This part holds a preloaded spring pack together in the track tensioner of a beach carrier.

Datum is the inner face of a cup's floor, where the rod hooks on; distances run along the axis. The floor is 8 thick with a 30.5 hole. Beyond it, disc springs with a 30.5 bore and 60 outside fill the space from 8 to 367. A seat at the far end sends a spigot back into the springs. It ends at 321 and has an M20 × 2.5 thread, 33 deep in a 40 deep hole. On the cup's side the bore is 44, and a flat stop stands 26 from the datum.

The pack pulls with 24.7 kN. When a stone is caught, the springs close and the rod must meet the stop after exactly 20. The discs must stay in line. The pack is greased but sits in salt water, and it is screwed together in a press. 120 a year.

A headed rod does three jobs here: it holds the preload, guides the discs and acts as the stop's striker.

The stop is 26 mm away and recoil is 20 mm, so the head is 6 mm thick. That is too thin for a useful hexagon, so two 5 mm holes take a face spanner. The head is 39 mm across, free in the 44 mm bore.

The shank is 30 mm, 0.25 mm clear of the discs all round. It is 321 mm long, and its shoulder meets the seat's spigot; that contact sets the spring's length without measuring.

The M20 stud is 28 mm long. A 5 mm relief, 16 mm across, lets the shoulder close fully. There it sees 24.7 kN / 201 mm² = 123 MPa; the head's root, in bending, an estimated 200 MPa. 42CrMo4 carries both. The rod is turned from bar against a tailstock, since it is slender, and zinc plated under the grease.

CAD program (CadQuery, mm):

```python
"""Spring rod. It guides the discs. Its stud is screwed into the seat up to the shoulder, which sets the preload."""

import cadquery as cq

SPRING_FITTED = 359
ROD_D, ROD_HEAD_D, ROD_HEAD_T, ROD_THREAD, ROD_STUD, ROD_RELIEF = 30, 39, 6, 20, 28, 5
SPANNER_HOLE, SPANNER_DEPTH, SPANNER_PCD = 5, 6, 18  # in the rod's head, for a face spanner
CUP_FLOOR = 8
SEAT_SPIGOT = 46
ROD_L = CUP_FLOOR + SPRING_FITTED - SEAT_SPIGOT

head, shank, thread, tip = ROD_HEAD_D / 2, ROD_D / 2, ROD_THREAD / 2, ROD_L + ROD_STUD
rod = (
    cq.Workplane("XZ")
    .polyline([(0, -ROD_HEAD_T), (head, -ROD_HEAD_T), (head, 0), (shank, 0), (shank, ROD_L), (thread - 2, ROD_L),
               (thread - 2, ROD_L + ROD_RELIEF), (thread, ROD_L + ROD_RELIEF), (thread, tip - 2), (thread - 2, tip), (0, tip)])
    .close()
    .revolve(360, (0, 0, 0), (0, 1, 0))
    .edges("%CIRCLE")
    .filter(lambda e: e.radius() > thread + 1 and abs(e.Center().z) > 1)
    .chamfer(0.5)
    .faces("<Z")
    .workplane(origin=(0, 0, 0))
    .polarArray(SPANNER_PCD / 2, 0, 360, 2)
    .hole(SPANNER_HOLE, SPANNER_DEPTH)
)

result = rod
```
